Each end of a gantry's cross beam rests on a moving carriage, with a spacer between them. Take the pulley axis in the end housing as the origin, x outward, z up.

- Housing and beam share an underside at z = -30, 65 mm wide. They meet at x = -35.
- The carriage's top is at z = -48 and reaches from x = -49 to x = 23.
- The housing has a pocket in its underside, 55 x 32 mm about the origin, which must be closed against overspray.
- The beam has a slot along its underside: 6.2 mm mouth, 2 mm lips, with an M5 nut that can sit anywhere in it.
- An upright end plate stands at x = 35 and brings two M5 screws at y = ±22, z = -39. It ties beam and spacer to the carriage, and comes off before the housing.

The spacer carries up to 170 N. The beam must stay supported and in line when the housing is taken off for a new belt. 160 a year.

With the housing gone, only the beam itself can rest on the spacer, so it must reach well past x = -35. I make it 95 mm long, from the end plate to x = -60, which puts 25 mm under the beam, 14 mm of it over the carriage. At 65 mm wide it also covers the housing's pocket.

The load is slight, and what matters is two flat, parallel faces 18 mm apart. It is milled from 6061-T6 and anodised.

A key 6 mm wide and 10 mm long enters the beam's slot and keeps the beam in line with the spacer. It is 1.8 mm high, so it stays between the lips. Behind it, one M5 screw from below pulls on the slot nut. Its head sits in a 7.5 mm deep counterbore, clear of the carriage. With the end plate off, the spacer only lies on the carriage, and the plate at the beam's other end keeps the beam square. So only one housing comes off at a time, and the carriages stay where they are until its plate is back. Two M5 threads, 13 mm deep, take the end plate's screws.

The model, in CadQuery:

```python
"""Riser. Lies between a base carriage and the cross module; it has the origin of the end block above it."""

import math
import cadquery as cq

M3, M4, M5, M6 = 3, 4, 5, 6
CORE = {M3: 2.5, M4: 3.3, M5: 4.2, M6: 5}
CLEAR = {M3: 3.4, M4: 4.5, M5: 5.5}
CBORE = 9.5
RUN_OUT = 2.5
POINT_ANGLE = 140
LEAD_IN, FINE_LEAD = 0.5, 0.3
WIDTH = 65
UNDER = 30
SLOT_MOUTH = 6.2
BLOCK_L = 70
BLOCK_END = BLOCK_L / 2
RISER_L, RISER_T = 95, 18
RISER_SCREW_PITCH = 44
RISER_THREAD, RISER_NUT_X, RISER_CBORE_DEPTH = 13, -53, 7.5
RISER_KEY_X, RISER_KEY_L, RISER_KEY_W, RISER_KEY_H = -41, 10, SLOT_MOUTH - 0.2, 1.8
ABOVE = (True, True, False)
RISER_SCREWS = [(s * RISER_SCREW_PITCH / 2, -UNDER - RISER_T / 2) for s in (-1, 1)]


def cone_height(d, angle=POINT_ANGLE):
    return d / 2 / math.tan(math.radians(angle / 2))


def turned(outline):
    """A solid of revolution about Z from (radius, z) corners."""
    return cq.Workplane("XZ").polyline(outline).close().revolve(360, (0, 0), (0, 1))


def tapped(d, depth):
    """The room of a blind tapped hole: thread, run-out and drill point."""
    r, floor = CORE[d] / 2, -depth - RUN_OUT
    return turned([(0, 0), (0, floor - cone_height(CORE[d])), (r, floor), (r, -depth), (d / 2, -depth), (d / 2, 0)])


screw_hole = tapped(M5, RISER_THREAD)
screw_holes = (
    cq.Workplane("YZ", origin=(BLOCK_END, 0, 0))
    .pushPoints(RISER_SCREWS)
    .eachpoint(lambda loc: screw_hole.val().moved(loc), True)
)

# A key in the profile's bottom slot; the riser carries the beam while the end block is off
key = (
    cq.Workplane("XY", origin=(RISER_KEY_X, 0, -UNDER))
    .box(RISER_KEY_L, RISER_KEY_W, RISER_KEY_H, centered=ABOVE)
    .faces(">Z").edges().chamfer(FINE_LEAD)
)

result = (
    cq.Workplane("XY", origin=(BLOCK_END - RISER_L / 2, 0, -UNDER - RISER_T))
    .box(RISER_L, WIDTH, RISER_T, centered=ABOVE)
    .faces(">Z").edges().chamfer(LEAD_IN)
    .union(key)
    .cut(screw_holes)
    .faces("<Z").workplane(origin=(RISER_NUT_X, 0, 0))
    .cboreHole(CLEAR[M5], CBORE, RISER_CBORE_DEPTH)
)
```
